- One of four posts that hold the two frame plates of a small drone exactly 20 mm apart.
- The plate below is 4 mm thick, the plate above 2.5 mm. Both have 2.7 mm holes on the post's axis.
- A printed holder slides down over each post and grips it. It needs a smooth round outside, no more than 6 mm across.
- The battery strap and battery press the four posts together with 46 N in all. Falls on to grass add knocks from the side.
- The upper plate comes off for each repair to the electronics.
- 1,200 a year.

Repeated opening calls for metal threads, so I turn the post from 5 mm aluminium bar and anodise it. The bar's own round surface is what the printed holder grips.

Both ends are tapped M2.5, 7 mm deep. A 10 mm screw through the lower plate enters by 6 mm, and an 8 mm screw through the upper one by 5.5 mm, so neither runs out of thread. The core hole goes right through, which saves a little mass. The wall outside the thread is 1.25 mm.

The load settles nothing here: even all 46 N on one post is only about 3 MPa over the 14.7 mm² outside the thread. Chamfers of 0.3 mm at the ends lead the post into its holder.

The model, in CadQuery:

```python
"""Standoff."""

import cadquery as cq

M25 = 2.5
M25_CORE = 2.05
BAY_H = 20
POST_D, POST_THREAD = 5, 7

result = (
    cq.Workplane("XY")
    .circle(POST_D / 2)
    .extrude(BAY_H)
    .edges("%CIRCLE")
    .chamfer(0.3)
    .faces(">Z")
    .workplane()
    .hole(M25_CORE)
    .faces("<Z")
    .workplane()
    .hole(M25, POST_THREAD)
    .faces(">Z")
    .workplane()
    .hole(M25, POST_THREAD)
)
```
